This part is the frame of a shielded network jack and carries everything else. Sizes are in mm from the centre of the plug face; up is the plug's latch side.

- Take an RJ45 plug (IEC 60603-7), stopped 8.5 deep.
- Hook into a 14.7 x 19.3 panel hole, sheet 1.5 to 1.65, its front 8.2 behind the face. A plastic latch below, 9.6 wide, locks it with a ridge 0.7 high on the sheet's front; fitted, its inner face is 9.9 below centre. A side load mustn't unhook the jack.
- From the rear, accept an insert centred 0.8 below: plate 13 x 15.7 seated at 13.4, board 14.6 x 15.7 at 14.9, both notched to 12.4 wide over their middle 9.6, behind them the two feet of a housing, 14.7 wide and 4.3 to 7.9 from its middle, and two barbs 2.2 wide, catching at 14.6, 8.4 from its middle. The board's eight wire pads, 1.96 and 4.86 either side and 5.66 above and below its middle, keep 1.4 of creepage from the body.
- Ahead of the plate, house a comb 10.5 wide and 3.6 to 7.25 below centre at the plate, its sides leaning in 0.6° on the way forward to 1.7, and a spring clip that earths the plug: 2 wide, 1.8 above centre, 12.9 over its tips, reaching forward to 1.9. The clip's finger, 2 wide, runs out rearward 0.9 below centre and 6.35 to the right, seen from the rear.
- Carry two covers on 1.9 stubs, 0.75 long, 6.75 either side, 14.1 behind, between ears 19.2 apart, also centred 0.8 below. Each stub pulls rearward with up to 60 N. The covers stop at 16.7, each on a front wall that begins 10.4 above that middle.
- Conduct, as part of the shield.
- Ports stand 17.5 apart; 1,000,000 a year.

Pivots, panel hook and shield in one piece, at a million a year, point to hot-chamber zinc die casting with nickel plating. The deep rooms open to the rear and lean 0.6° to leave the core.

The nose is 14.5 x 16. Behind it the box widens to 16.6, so its step overlaps the hole by about 0.95 on each side, but only at the four corners: the side recesses take it away over the middle 12.8. The lug's back face and that step leave 1.8 for the sheet.

The lug is 1.3 high. A backstop under the nose lets the fitted latch give only 1.0, so the lug can't come off under a side load.

Each pivot seat is a 2.0 slot, 0.7 deep and open to the front. The stub slides in and then bears on solid metal to the rear, where the load pulls it. A dent of 0.4 in the seat's wall narrows the slot to 1.6 on the open side of the 1.9 stub.

Two windows take the barbs, and a sill stops both covers.

The model, in CadQuery:

```python
"""Body, standing on its plug face: z runs to the rear, and y up toward the plug's latch. The wings are the two covers. Their stubs slide into their seats from the front; a punch, led by a notch, then dents each seat's wall in behind them."""

from math import copysign, radians, tan
import cadquery as cq

DRAFT = 0.6
SLOPE = tan(radians(DRAFT))
NOSE_W, NOSE_H = 14.5, 16
LATCH_SPAN, PANEL_Z, STEP_Z = 19.6, 8.2, 10  # over nose and free latch, so that the latch presses on the hole's edge
LUG_W, LUG_H, LUG_L = 8.2, 1.3, 2.5
SOCKET_W, SOCKET_H, SOCKET_Y, SOCKET_DEPTH, PLATE = 11.9, 6.8, -0.1, 8.5, 0.01
KEY_W, KEY_Y = 6.3, 5.1
TAB_W, TAB_Y = 4.06, 6.7
SHOULDER_Z = 2.4
REAR_Y = -0.8  # the middle of everything behind the nose
BOX_W, BOX_H, BOX_TOP = 16.6, 19, 19.1
POCKET_W, POCKET_H = 14.8, 15.9
RECESS_W, RECESS_TOP_W, RECESS_KNEE, RECESS_LINE, RECESS_TOP = 12.8, 7.2, 15.3, 15.5, 16.5
LATCH_WALL_Y, CHIN_Z = 8.65, 12.4
CHIN_RELIEF, CHIN_RELIEF_TOP, BACKSTOP_W = 0.15, 15, 6
FACE_WALL, BAY_Z, POCKET_Z, NARROW_W = 1.6, 12, 13.4, 13.1
CHANNEL_W, CHANNEL_Y, GROOVE_X, STOP_X = 10.6, -7.2, 6.45, 4.95
WINDOW_W, WINDOW_TOP, SILL_W, SILL_Y, SILL_T = 2.6, 14.9, 2.4, 11.3, 1.2
PIVOT_X, PIVOT_Z, STAKE_Y, STAKE = 6.75, 14.1, 7, 0.4
SEAT_D, SEAT_DEPTH = 2, 0.7
BOARD_Z = 14.9
PAD_ROOM = 2.1
ROW_Y = 6.3
LEDGE_Z = 20.3
LEDGE_T = 1.1
WIRE_X = (-5.5, -2.6, 2.6, 5.5)
LATCH_W = 9.6
LATCH_T = 1.15
LATCH_LEAN = 4.2
LATCH_BEND = 6.8  # degrees: the ridge clears the panel by 0.3, and the latch meets its backstop
ARM_TIP = 13.5
BLADE_W = 2.8
BLADE_ANGLE = 45
EYE_W = 1
RAIL_Y = -3.6
CLIP_W = 2
CLIP_Y = 1.8
CLIP_KNEE_Z = 9.4
FINGER_Y = -0.9
WING_Z = 16.7
ON_BASE = (True, False, False)
BLADE_PLACES = [
    cq.Location((x, y, 0), (0, 0, 1), copysign(BLADE_ANGLE if x > 0 else 180 - BLADE_ANGLE, y))
    for y in (-ROW_Y, ROW_Y)
    for x in WIRE_X
]
TAIL_X = (EYE_W - BLADE_W) / 2
BLADE_HOLES = [(place * cq.Location((TAIL_X, 0, 0))).toTuple()[0][:2] for place in BLADE_PLACES]
LEDGE_UNDER = LEDGE_Z - LEDGE_T


def plug_room():
    """What the plug enters: the opening for its body, and the two steps for its latch."""
    width, height = [size + 2 * (PLATE + SOCKET_DEPTH * SLOPE) for size in (SOCKET_W, SOCKET_H)]
    return (
        cq.Workplane("XY", origin=(0, SOCKET_Y, 0))
        .rect(width, height)
        .extrude(SOCKET_DEPTH, taper=DRAFT)
        .union(cq.Workplane("XY").box(KEY_W, KEY_Y, SHOULDER_Z, centered=ON_BASE))
        .union(cq.Workplane("XY").box(TAB_W, TAB_Y, SHOULDER_Z, centered=ON_BASE))
    )


def recess_outline():
    """The recess in each side of the body, in y and z."""
    left, right = REAR_Y - RECESS_TOP_W / 2, REAR_Y + RECESS_TOP_W / 2
    return [(-RECESS_W / 2, STEP_Z), (RECESS_W / 2, STEP_Z), (right, RECESS_KNEE), (right, RECESS_TOP),
            (left, RECESS_TOP), (left, RECESS_KNEE)]


def core(x, y, width, height, floor):
    """A drafted room that opens toward the rear of the body, with these sizes at its floor."""
    depth = BOX_TOP - floor
    mouth = (
        cq.Sketch()
        .rect(width + 2 * depth * SLOPE, height + 2 * depth * SLOPE)
        .vertices()
        .fillet(0.2 + depth * SLOPE)
    )
    down = cq.Plane(origin=(x, y, BOX_TOP), xDir=(1, 0, 0), normal=(0, 0, -1))
    return cq.Workplane(down).placeSketch(mouth).extrude(depth, taper=DRAFT)


def rear_room():
    # Pocket for carrier, board and housing, less the metal that keeps the side recesses blind
    room = core(0, REAR_Y, POCKET_W, POCKET_H, POCKET_Z).cut(
        cq.Workplane("YZ").polyline(recess_outline()).close().offset2D(0.65).extrude(BOX_W, both=True)
    )
    room = room.union(core(0, REAR_Y, NARROW_W, POCKET_H - 2, POCKET_Z))
    for x, y in BLADE_HOLES:  # round the board's pads
        room = room.union(
            cq.Workplane("XY", origin=(x, REAR_Y + y, BOARD_Z - 0.5)).circle(PAD_ROOM).extrude(BOX_TOP - BOARD_Z)
        )
    return (
        room
        .union(core(0, (CHANNEL_Y + RAIL_Y + 0.6) / 2, CHANNEL_W, RAIL_Y + 0.6 - CHANNEL_Y, FACE_WALL))  # comb
        .union(core(0, CLIP_Y, 2 * GROOVE_X, CLIP_W + 0.2, FACE_WALL))  # shield clip
        .union(core(STOP_X, FINGER_Y + 0.5, 2 * (GROOVE_X - STOP_X), CLIP_W + 1.2, CLIP_KNEE_Z))  # its finger
        .union(core(0, TAB_Y / 2, KEY_W, TAB_Y, SHOULDER_Z))  # the plug's latch, behind its shoulders
        .union(core(0, SOCKET_Y, 2 * STOP_X, SOCKET_H - 0.4, SOCKET_DEPTH))  # between the plug's stops
        .union(core(0, SOCKET_Y, SOCKET_W, 2 * TAB_Y - 0.6, BAY_Z))  # behind the stops
    )


def latch_face(z):
    """Where the latch's outer face lies at a height: it leans out past the edge of the panel's hole."""
    return NOSE_H / 2 - LATCH_SPAN - REAR_Y + (z - PANEL_Z) * tan(radians(LATCH_LEAN))


def latch_back(z):
    """And its inner face, which stands nearly upright ahead of the body's chin."""
    return latch_face(max(z, CHIN_Z)) + LATCH_T - max(CHIN_Z - z, 0) * SLOPE


staked = True  # as assembled; False gives the casting for the die, whose seats let the stubs in

body = (
    cq.Workplane("XY")
    .box(NOSE_W, NOSE_H, STEP_Z, centered=(True, True, False))
    .edges("|Z").fillet(0.6)
    .faces("<Z").edges().fillet(0.3)
)
body = body.union(
    cq.Workplane("XY", origin=(0, REAR_Y, STEP_Z))
    .box(BOX_W, BOX_H, BOX_TOP - STEP_Z, centered=(True, True, False))
    .edges("|Z").fillet(0.5)
)

# A blind recess in each side, with a line across its top
recess = (
    cq.Workplane("YZ", origin=(NOSE_W / 2, 0, 0))
    .polyline(recess_outline()).close()
    .extrude(2)
    .union(
        cq.Workplane("XY", origin=(NOSE_W / 2, REAR_Y, (RECESS_LINE + RECESS_TOP) / 2))
        .box(0.1, RECESS_TOP_W - 0.8, RECESS_TOP - RECESS_LINE)
    )
)
body = body.cut(recess).cut(recess.mirror("YZ"))

# Room for the panel latch to give way
body = body.cut(
    cq.Workplane("XY", origin=(0, -NOSE_H / 2 - 4, STEP_Z)).box(BOX_W, 4, CHIN_Z - STEP_Z, centered=ON_BASE)
)
body = body.cut(
    cq.Workplane("YZ", origin=(0, REAR_Y - LATCH_WALL_Y, 0))
    .polyline([(CHIN_RELIEF, CHIN_Z), (0, CHIN_RELIEF_TOP), (0, BOX_TOP), (-2, BOX_TOP), (-2, CHIN_Z)]).close()
    .extrude(LATCH_W / 2 + 0.3, both=True)
)

# The latch's backstop, which a side load reaches before the lug comes off the panel
stop = REAR_Y + latch_back(PANEL_Z) + (LEDGE_UNDER - PANEL_Z) * tan(radians(LATCH_BEND))
body = body.union(
    cq.Workplane("XY", origin=(0, stop, PANEL_Z))
    .box(BACKSTOP_W, -NOSE_H / 2 - stop, CHIN_Z - PANEL_Z, centered=ON_BASE)
)

# Fixed lug, the sill on which each wing stops when it is shut, and the windows for the housing's barbs
body = body.union(
    cq.Workplane("YZ", origin=(0, NOSE_H / 2, PANEL_Z))
    .polyline([(0, 0), (0, -LUG_L), (LUG_H, -0.5), (LUG_H, 0)]).close()
    .extrude(LUG_W / 2, both=True)
)
body = body.union(
    cq.Workplane("XY", origin=(0, REAR_Y, WING_Z + (PIVOT_X - SILL_W / 2) * SLOPE - SILL_T))
    .box(SILL_W, SILL_Y, SILL_T, centered=ON_BASE)
)
body = body.cut(
    cq.Workplane("XY", origin=(0, REAR_Y, ARM_TIP))
    .box(WINDOW_W, BOX_H, WINDOW_TOP - ARM_TIP, centered=(True, True, False))
)

# Seats of the stubs: the wings' load pulls them into the solid top
dent = [(0, PIVOT_Z), (-STAKE, CHIN_Z), (0, CHIN_Z - 2 * STAKE)]
seats = (
    cq.Workplane("XZ", origin=(PIVOT_X, BOX_H / 2, PIVOT_Z))
    .moveTo(-SEAT_D / 2, STEP_Z - PIVOT_Z)
    .lineTo(-SEAT_D / 2, 0)
    .threePointArc((0, SEAT_D / 2), (SEAT_D / 2, 0))
    .lineTo(SEAT_D / 2, STEP_Z - PIVOT_Z)
    .close()
    .extrude(SEAT_DEPTH)
)
if staked:
    seats = seats.cut(
        cq.Workplane("XZ", origin=(PIVOT_X + SEAT_D / 2, BOX_H / 2, 0)).polyline(dent).close().extrude(SEAT_DEPTH)
    )
seats = seats.union(
    cq.Workplane("XZ", origin=(BOX_W / 2, STAKE_Y, 0))
    .polyline(dent).close()
    .extrude(STAKE_Y - BOX_H / 2 + (0 if staked else SEAT_DEPTH))
)
seats = seats.mirror("YZ", union=True).mirror("XZ", union=True)
body = body.cut(seats.translate((0, REAR_Y, 0)))

body = body.cut(plug_room()).cut(rear_room())

result = body
```
